A controller stands in an open rack on a cart, with some of its leads on one side. This part covers that side, where people brush past.

- Two uprights, 20 mm wide with centres 290 mm apart, carry it. M5 button-head screws go into them at 47 and 250 mm above the rack's floor.
- Cover from the floor to at least 280 mm.
- The rack's top is at 356 mm. Leads come out over this part's upper edge, so at least 40 mm must stay open below the top.
- It must not stick out past the uprights' outer sides.
- It is wiped down often and gets scratched by trays and tools.
- Make 40 a year.

A flat sheet is enough, because the uprights support both edges. Paint would soon show scratches here, so I use bare 304 stainless, 1.5 mm thick, which can be wiped and needs no coating.

The sheet is 310 mm wide, flush with the uprights' outer sides: 290 + 20. It is 303 mm high. That covers more than the 280 asked for and leaves 53 mm open under the rack's top for the leads.

Four 5.5 mm holes take the M5 screws, 145 mm each side of the middle at 47 and 250 mm. The corners are rounded to 2 mm so that they do not catch a sleeve. Laser cutting makes outline and holes in one go, with no bend. But it leaves the edges sharp, and the rounded corners do not cure that: a hand with a cloth could be cut, and a lead on the upper edge chafed. So all edges, those of the holes too, are deburred on both faces, with a chamfer of 0.3 mm.

The model, in CadQuery:

```python
"""Near sheet."""

import cadquery as cq

CLEAR = {2.5: 2.9, 3: 3.4, 4: 4.5, 5: 5.5, 6: 6.6, 8: 9, 10: 11}

PROFILE = 20
RACK_W = 310
RACK_PITCH = RACK_W - PROFILE
SHEET_H, SHEET_T, SHEET_SCREWS = 303, 1.5, (47, 250)

plate = (
    cq.Workplane("XY")
    .box(RACK_W, SHEET_H, SHEET_T, centered=(True, False, False))
    .edges("|Z")
    .fillet(2)
    .faces(">Z")
    .workplane(origin=(0, 0, 0))
    .pushPoints([(side * RACK_PITCH / 2, z) for side in (-1, 1) for z in SHEET_SCREWS])
    .hole(CLEAR[5])
    .faces("|Z")
    .edges()
    .chamfer(0.3)  # deburred on both faces, for hands and leads
)

result = plate
```
